- Carries a motor's speed controller inside a drone's arm and takes away its heat, about 8 W. It also holds the arm's connector.
- Datum: the arm's joint face; x outward along the arm, z up.
- Arm tube: aluminium, 23 mm wide inside, floor at z -6.25. M3 screws come up through the floor at x 14, 92 and 148, with no access from above.
- Controller: 44 × 18 × 9 mm, centred on x 120, stuck down flat.
- Connector: body 21 × 10 mm, centred on z 5.25, pointing along the arm. Its flange presses outward against a support just inboard of x -1.8.
- The loaded part must draw out toward the hull through a window 23 wide and 20 high, in a wall between x -1.5 and 2.6.
- Vibration, -20 to +45 °C outside.
- 240 a year.

Heat has to pass from the controller into the tube's floor, so a flat strip of aluminium between them is the shortest way. 5052-H32 conducts well and bends without cracking. The blank is laser cut, and one bend turns up the connector's tab.

The strip is 1.5 mm thick, 16 mm wide and about 158 mm long. Under the controller 44 × 16 mm touches; 8 W through 1.5 mm there costs about 0.1 K, so thicker sheet would gain nothing.

It is narrow enough to slide through the window. The tab, 27 × 15 mm, is wider and stays on the hull side, 0.3 mm clear of the wall. Its opening of 21.3 × 10.3 mm takes the connector's body.

Three holes take self-clinching M3 nuts, because nobody can hold a nut inside the tube. They are 4.25 mm, +0.08/-0, because the nut's shank measures up to 4.22 mm: a 4.2 mm hole would be 0.02 mm too small to let it in. Two of them lie just beyond the controller's ends and pull the strip flat beneath it.

The model, in OpenSCAD:

```openscad
// Heat spreader. A sled that is screwed down on the spar's floor. It carries the speed controller, and the arm's connector on its upturned tab.

$fn = 96;
eps = 0.01;

BOND = 0.15;  // glue line
CLINCH_3 = [4.25, 6.3, 1.5];  // self-clinching nut, M3: hole (+0.08/-0), body and height
PILOT_PLATE = 1.5;
ARM_PLUG = [21, 10, 3];
SPAR = 25;
SPAR_WALL = 1;
SPAR_Z = 5.25;
SPREADER_W = 16;
SPREADER_T = 1.5;
SPREADER_BEND = 1.5;
SPREADER_TAB = [27, 15, 2];
SLED_SCREWS = [14, 92, 148];
SPAR_FLOOR = SPAR_Z - SPAR / 2 + SPAR_WALL;
SPREADER_Z = SPAR_FLOOR + SPREADER_T;
SPREADER_X = -PILOT_PLATE - 0.3 - SPREADER_T;
SPREADER_END = SLED_SCREWS[2] + CLINCH_3[1];

r = SPREADER_BEND;
t = SPREADER_T;
x = SPREADER_X;
z = SPREADER_Z;

function arc(centre, radius, from, to, steps = 24) =
    [for (i = [0:steps])
        let (a = from + (to - from) * i / steps)
        centre + radius * [cos(a), sin(a)]];

module rounded_rectangle(width, height, radius) {
    offset(r = radius)
        square([width - 2 * radius, height - 2 * radius], center = true);
}

module plug_window() {
    translate([0, SPAR_Z])
        rounded_rectangle(ARM_PLUG[0] + 2 * BOND, ARM_PLUG[1] + 2 * BOND, ARM_PLUG[2]);
}

module spreader_tab() {
    difference() {
        translate([0, SPAR_Z])
            rounded_rectangle(SPREADER_TAB[0], SPREADER_TAB[1], SPREADER_TAB[2]);
        plug_window();
    }
}

module profile() {
    bend = [x + t + r, z + r];
    polygon(concat(
        [[x, 0]],
        arc(bend, r + t, 180, 270),
        [[SPREADER_END, z - t], [SPREADER_END, z]],
        arc(bend, r, 270, 180),
        [[x + t, 0]]
    ));
}

module spreader() {
    difference() {
        union() {
            rotate([90, 0, 0])
                linear_extrude(SPREADER_W, center = true)
                    profile();
            translate([x, 0, 0])
                rotate([90, 0, 90])
                    linear_extrude(t)
                        spreader_tab();
        }
        for (screw_x = SLED_SCREWS)
            translate([screw_x, 0, z])
                cylinder(d = CLINCH_3[0], h = 2 * t + 2 * eps, center = true);
    }
}

spreader();
```
